The underside of our benchtop feeder has a service opening, 140 × 145 mm with 8 mm corner radii, through which valves are plugged in and changed. We need its cover.

Taking the middle of the opening as datum, the bottom plate has M3 threads at ±76 mm across the 140 side and ±78.5 mm along the 145 side. The cover lies against the plate from below. The bench is 11 mm beneath the plate, and the rubber feet begin 112 mm either side of the centre line. Beside the opening, 108 to 120 mm from the centre line, the silencers of two vacuum ejectors and a dump valve blow down onto the bench.

Up to three valve coils of 1 W each warm the space above the opening, and that heat has to get out. The valves hang from an aluminium manifold that is screwed flat to the underside of the deck, a stainless plate of 342 × 400 mm without vents, on which the bags are stacked. The cover carries no load beyond its own weight. The room is dusty and the machine is wiped damp. It comes off for service with a hand tool. We build 120 a year.

A flat cover needs only cutting, so it is laser-cut from 1.5 mm stainless 304. At 164 × 169 mm it laps the opening by 12 mm all round. The four 3.4 mm screw holes lie in the middle of that lap, 6 mm from the cover's edge and 6 mm from the line of the opening. The outer corners have a 6 mm radius, so they are safe to handle.

The cover has no vents. Five slots of 40 × 4 mm would open about 780 mm², but they would do little for the coils' 3 W: warm air stays up under the deck and does not sink out through the floor. The heat leaves through the sides of the base instead, since a stack of bags can cover the deck: the four stainless panels, 62 mm high and 1.5 m round, have about 0.09 m² and shed 3 W at 5 W/m²K when they are some 7 K warmer than the room.

Slots here would face down, so dust would not fall in, but the silencers could blow it up through them from the bench. The closed cover stops that.

With 1.5 mm of sheet and a low screw head under it, nearly 8 mm stays free above the bench for the silencers' air to get away.

The part in FreeCAD (millimetres):

```python
"""Hatch.

The origin lies on the centre line, 112.5 mm from the middle of the opening along its 145 side; z = 0 is the face toward the bench.
"""

import FreeCAD as App
import Part
from FreeCAD import Vector

CLEAR = {2.5: 2.9, 3: 3.4, 4: 4.5, 5: 5.5, 6: 6.6}
PANEL_T = 1.52
HATCH_Y = 112.5
HATCH_SIZE = (140, 145)
HATCH_LAP = 12
HATCH_SCREWS = [(a * (HATCH_SIZE[0] + HATCH_LAP) / 2, HATCH_Y + b * (HATCH_SIZE[1] + HATCH_LAP) / 2) for a in (-1, 1) for b in (-1, 1)]

width, height = (side + 2 * HATCH_LAP for side in HATCH_SIZE)
hatch = Part.makeBox(width, height, PANEL_T, Vector(-width / 2, HATCH_Y - height / 2, 0))  # no vents: the silencers would blow dust in
corners = [e for e in hatch.Edges if abs(e.CenterOfMass.z - PANEL_T / 2) < 1e-6]
hatch = hatch.makeFillet(HATCH_LAP / 2, corners)
screws = [Part.makeCylinder(CLEAR[3] / 2, PANEL_T + 2, Vector(x, y, -1)) for x, y in HATCH_SCREWS]
hatch = hatch.cut(screws)

result = hatch
Part.show(result)
```
